Six cables leave the front of a dry electronics hull through this end cap, which holds back 0.5 MPa of sea water and carries a flooded bow shell. No heat passes through it. From the hull tube's end face, with x into the tube, the tube is 165.1 mm outside and has a bore of 159.9 mm to x 11, then 159.3 mm from x 12.2 to 38. The bow shell begins at x -23 with a 159.6 mm bore, 18 mm deep. Each is held by six M4 screws at 60 degrees, at x 8 and x -31. The cables end in M10 bulkhead sockets with nuts 16 mm across flats, and their wet plugs are 16 mm in diameter; fingers need 18 mm round each plug. It must be possible to lever the cap out. The yearly need is one.

With no heat to carry, the wall can be as thin as the pressure allows. I turn the cap from 6061-T6 bar and anodise it. Inside a radius of 66.5 mm the wall is 6 mm thick: 1.24 x 0.5 x (66.5/6)² = 76 MPa before the port holes raise it, against a yield of 276. Outside that radius it stays 11 mm thick, because the six blind M4 holes from the tube end there, with about 3.3 mm of metal behind them. The recess saves 0.19 kg.

The six 10.2 mm ports stand in three pairs, at (±20, -44), (±44, -16) and (±26, 38) from the axis. The closest two are 36.9 mm apart, which leaves 20.9 mm between plugs, and the lowest plugs clear the rim by 18.7 mm.

Two O-ring grooves sit behind a long nose that centres the cap as the seals enter. Two notches in the shoulder take a lever.

The part in build123d (millimetres):

```python
"""Forward cap."""

import math
from build123d import *

HULL_D = 165.1
HULL_R = HULL_D / 2
BORE_R, RELIEF_R, MOUTH_R = 79.65, 79.95, 79.8  # the pressure tube's honed seal seats and their relief at the screw holes; and the mouths of the shells
FIT = 0.1
SPIGOT_R, LAND_R, STEP_R = BORE_R - FIT, RELIEF_R - FIT, MOUTH_R - FIT
RING_L = 23
SHELL_SPIGOT_L, SEAL_SPIGOT_L = 16, 36  # the long nose is in its seat, and centres the cap, before an O-ring reaches the tube
RELIEF_L = 11
EDGE = 0.5
SCREW_INSET = 8
SCREW_ANGLES = [0, 60, 120, 180, 240, 300]  # from the top (+Z) toward +Y
PITCH = {3: 0.5, 4: 0.7, 5: 0.8, 6: 1}
WET_R, DRY_R = 75, 75.5
WALL_FROM, WALL_TO = 2, 13
WEB_R, WEB_T = 66.5, 6  # the forward cap carries no heat, so its wall is thinner inside the screw holes
GROOVES, GROOVE_W, GROOVE_R = (14, 20.5), 3.4, 77.6  # for O-ring 150 x 2.5, stretched 3.5% and squeezed 16%
PRY_D, PRY_R, PRY_L = 14.3, 80, 2.5  # notches in the shoulder, one at each side, to lever the cap out
RADIAL_THREAD, RADIAL_DRILL = 8.5, 10
PORT_D = 10.2
LIFT_PORT, ARRAY_PORT, HIGH_PORT = (20, -44), (44, -16), (26, 38)  # 18 or more of finger room round each forward plug
UP = (Align.CENTER, Align.CENTER, Align.MIN)
DOWN = (Align.CENTER, Align.CENTER, Align.MAX)
SIDES = (1, -1)


def section(points, plane=Plane.XY):
    with BuildSketch(plane) as sketch:
        Polygon(*points, align=None)
    return sketch.sketch


def frame(origin, z, x=None):
    return Location(Plane(origin, z_dir=z) if x is None else Plane(origin, x_dir=x, z_dir=z))


def radial(x, angle, r=HULL_R):
    """A place on the hull's skin, z pointing outward."""
    out = Vector(0, math.sin(math.radians(angle)), math.cos(math.radians(angle)))
    return frame(Vector(x, 0, 0) + out * r, out, (1, 0, 0))


def axial(x, y, z, way=1):
    return frame((x, y, z), (way, 0, 0), (0, 1, 0))


def both(y, z):
    return [(y, z), (-y, z)]


def drilled(d, depth, lead=0.0):
    """A hole down from each current place, begun lead above it."""
    with Locations((0, 0, lead)):
        Cylinder(d / 2, depth + lead, align=DOWN, mode=Mode.SUBTRACT)


def tapped(m, thread, depth, lead=0.0):
    drilled(m, thread, lead)
    drilled(m - PITCH[m], depth)


def along_x(r, x0, x1, y=0, z=0, mode=Mode.ADD):
    with Locations(axial(x0, y, z)):
        Cylinder(r, x1 - x0, align=UP, mode=mode)


CAP_BACK = -RING_L - SHELL_SPIGOT_L
FORWARD_PORTS = both(*LIFT_PORT) + both(*ARRAY_PORT) + both(*HIGH_PORT)
CAP_TAIL = [(CAP_BACK, STEP_R - EDGE), (CAP_BACK + EDGE, STEP_R), (-RING_L, STEP_R), (-RING_L, HULL_R)]
CAP_STEP = [(0, LAND_R), (RELIEF_L - EDGE, LAND_R), (RELIEF_L - EDGE + LAND_R - SPIGOT_R, SPIGOT_R)]
CAP_NOSE = [(SEAL_SPIGOT_L - 1, SPIGOT_R), (SEAL_SPIGOT_L, SPIGOT_R - 1)]


def cap_blank():
    """A joint ring with its bulkhead: x = 0 at the pressure tube's end, the dry side toward +x."""
    grooves = [p for x in GROOVES for p in ((x, SPIGOT_R), (x, GROOVE_R), (x + GROOVE_W, GROOVE_R), (x + GROOVE_W, SPIGOT_R))]
    outline = [(CAP_BACK, WET_R), *CAP_TAIL, (0, HULL_R), *CAP_STEP, *grooves,
               *CAP_NOSE, (SEAL_SPIGOT_L, DRY_R), (WALL_TO, DRY_R), (WALL_TO, 0), (WALL_FROM, 0), (WALL_FROM, WET_R)]
    with BuildPart() as cap:
        revolve(section(outline), Axis.X)
        with Locations(*[radial(SCREW_INSET, a, LAND_R) for a in SCREW_ANGLES]):
            tapped(4, RADIAL_THREAD, RADIAL_DRILL, 1)
        with Locations(*[radial(-RING_L - SCREW_INSET, a, STEP_R) for a in SCREW_ANGLES]):
            drilled(4, STEP_R - WET_R + 1, 1)
        with Locations(*[axial(0, s * (PRY_R + PRY_D / 2), 0) for s in SIDES]):
            drilled(PRY_D, PRY_L)
    return cap.part


with BuildPart() as cap:
    add(cap_blank())
    along_x(WEB_R, WALL_FROM + WEB_T, WALL_TO, mode=Mode.SUBTRACT)
    with Locations(*[axial(WALL_TO, y, z) for y, z in FORWARD_PORTS]):
        drilled(PORT_D, WALL_TO)

result = cap.part
```
